This cover finishes the top of a sampling robot's base, where a tool reaches down into heated and sealed stations. Coordinates are from the cabinet's left front corner; heights are from the aluminium plate below.

- The plate spans x 2 to 352, y 5 to 532.
- Station lids, 38 mm high: one group over x 46.5 to 179.5, y 51 to 163; one over x 46 to 168, y 180 to 290.
- Wash port: 38 mm across, 39 mm high, at (258, 78).
- Oven at (268, 228): the tool's foot goes below the cover and reaches 21 mm from the tool's axis.
- Pipes under the cover reach 31 mm.
- Four supports, bonded beneath at x 197 and 305, y 60 and 283, hold it down.
- A clear guard fixes to its front with five M3 screws at 70 mm pitch, 9 mm up.
- Fixed parts overhead start at 108 mm.
- It is wiped daily. 150 a year; no tool over €6,000.

One wide, shallow shell with no joints is easiest to wipe, and vacuum forming makes it on a cheap form. I choose black ABS with a 2.2 mm wall. The colour goes right through, so scratches don't show as they would in paint.

The foot is 341 × 512 mm and the walls lean in by 15°, which frees the shell from its form. The floor lies 39 mm up, level with the wash port and 1 mm above the lids, and its underside clears the pipes by nearly 6 mm. A rim 8 mm higher surrounds it and stiffens the sheet. The rear rises to 63 mm.

The openings are routed afterwards. Those for the lids leave 2 to 2.5 mm all round. The wash port's is 40 mm across. The oven's is 44 mm, which clears the tool's foot by 1 mm. Five 3.4 mm holes in the front slope take the guard's screws.

CAD program (FreeCAD, mm):

```python
"""Deck. x and y are as in the brief; z runs up from the bench, and the plate's top lies at z = 532 (TOP)."""

import math
import FreeCAD as App
import Part
from FreeCAD import Vector


def frame(u0, u1, v0, v1, z, r):
    """A rectangular wire with rounded corners at height z."""
    corners = [(u1 - r, v1 - r, 0), (u0 + r, v1 - r, 90), (u0 + r, v0 + r, 180), (u1 - r, v0 + r, 270)]
    arcs = [Part.makeCircle(r, Vector(x, y, z), Vector(0, 0, 1), a, a + 90) for x, y, a in corners]
    edges = []
    for arc, after in zip(arcs, arcs[1:] + arcs[:1]):
        edges += [arc, Part.makeLine(arc.valueAt(arc.LastParameter), after.valueAt(after.FirstParameter))]
    return Part.Wire(edges)


def row(first, pitch, count):
    return [first + pitch * k for k in range(count)]


def either(middle, half):
    return (middle - half, middle + half)


def block(x0, x1, y0, y1, z0, z1, r):
    return Part.Face(frame(x0, x1, y0, y1, z0, r)).extrude(Vector(0, 0, z1 - z0))


def drafted(a, b, u0, u1, v0, v1, r, angle, inset=0):
    """A rounded rectangle, inset at height a, drawn to b with draft."""
    d = inset + abs(b - a) * math.tan(math.radians(angle))
    return Part.makeLoft([frame(u0 + i, u1 - i, v0 + i, v1 - i, z, r - i) for z, i in ((a, inset), (b, d))], True, True)


DEPTH = 532
TOP = 532
SPLIT = 352
DECK_SKIN = 2.2
GLUE = 0.1
DECK_FOOT, DECK_RIM, DECK_FLOOR, DECK_HUMP, DECK_SLOPE = (8, 349, 14, 526), 579, 571, 595, 15
WRAP_SCREW_Z = 541
STORE_X, STORE_Y = (79, 147), 107
AGITATOR = (107, 235)
OVEN, WASH = (268, 228), (258, 78)
CLEAR = {2.9: 3.4, 3: 3.4, 3.5: 3.9, 4: 4.5, 5: 5.5, 6: 6.6}


def passage(d, length):
    """A screw's clearance hole."""
    return Part.makeCylinder(CLEAR[d] / 2, length, Vector(0, 0, 0), Vector(0, 0, -1))


def hump_shift(skin):
    """How far back the hump's foot lies at a depth of skin below the surface."""
    return skin * math.tan(math.atan2(DECK_HUMP - DECK_RIM, 318 - 312) / 2)


def deck_form(skin):
    """The deck with sharp edges, its faces set in by skin."""
    form = drafted(TOP, DECK_HUMP - skin, *DECK_FOOT, 24, DECK_SLOPE, skin / math.cos(math.radians(DECK_SLOPE)))
    profile = [(0, DECK_RIM), (312, DECK_RIM), (318, DECK_HUMP), (0, DECK_HUMP), (0, DECK_RIM)]
    front = Part.Face(Part.makePolygon([Vector(0, y, z) for y, z in profile])).extrude(Vector(SPLIT, 0, 0))
    form = form.cut(front.translated(Vector(0, hump_shift(skin), -skin))).removeSplitter()
    widen = skin * math.tan(math.radians((90 - 30) / 2))
    pocket = drafted(DECK_RIM - skin, DECK_FLOOR - skin, 34, 323, 40, 302, 12, 30, -widen)
    return form.cut(pocket).removeSplitter().Solids[0]


def deck_body():
    """The deck: sloping walls, a sunken floor inside a rim, and a hump at the rear."""
    body = deck_form(0)
    edges = [e for e in body.Edges
             if e.BoundBox.ZMin > DECK_FLOOR - 1 and e.BoundBox.ZLength < 0.1 or e.BoundBox.ZMin > DECK_RIM - 1]
    return body.makeFillet(4, edges).Solids[0]


def deck_hollow():
    """The space under the deck's skin."""
    hollow = deck_form(DECK_SKIN)
    rim, floor, foot = DECK_RIM - DECK_SKIN, DECK_FLOOR - DECK_SKIN, 312 + hump_shift(DECK_SKIN)

    def along_foot(e, reach):
        return e.BoundBox.XLength > 100 and abs(e.CenterOfMass.y - foot) < reach

    # the inside corners: round the floor and at the hump's foot
    inside = [e for e in hollow.Edges
              if e.BoundBox.ZLength < 0.1 and (abs(e.CenterOfMass.z - floor) < 0.1
                                               or abs(e.CenterOfMass.z - rim) < 0.1 and along_foot(e, 0.1))]
    hollow = hollow.makeFillet(4 + DECK_SKIN, inside).Solids[0]

    # the outside corners: the rim and the hump
    outside = [e for e in hollow.Edges if e.BoundBox.ZMin > rim - 1 and not along_foot(e, 5)]
    return hollow.makeFillet(4 - DECK_SKIN, outside).Solids[0]


def deck_room():
    return deck_body().cut(deck_hollow())


def wrap_places(out):
    """The guard's five screws, so far out from the deck's sloping front."""
    tilt = App.Rotation(Vector(1, 0, 0), 90 - DECK_SLOPE)
    on_slope = App.Placement(Vector(0, WRAP_SCREW_Z - TOP, out), App.Rotation())
    return [App.Placement(Vector(x, DECK_FOOT[2], TOP), tilt) * on_slope
            for x in row(sum(DECK_FOOT[:2]) / 2 - 140, 70, 5)]


low, high = DECK_FLOOR - 4, DECK_FLOOR + 1
cuts = [
    block(STORE_X[0] - 35, STORE_X[1] + 35, *either(STORE_Y, 58), low, high, 6),
    block(*either(AGITATOR[0], 63), *either(AGITATOR[1], 57), low, high, 6),
    Part.makeCylinder(40 / 2, high - low, Vector(*WASH, low)),
    Part.makeCylinder(44 / 2, high - low, Vector(*OVEN, low)),
    Part.makeBox(SPLIT, DEPTH, GLUE, Vector(0, 0, TOP)),
]
cuts += [passage(3, 4).transformed(p.toMatrix()) for p in wrap_places(0)]

part = deck_room()
for tool in cuts:
    part = part.cut(tool)

result = part.removeSplitter()
Part.show(result)
```
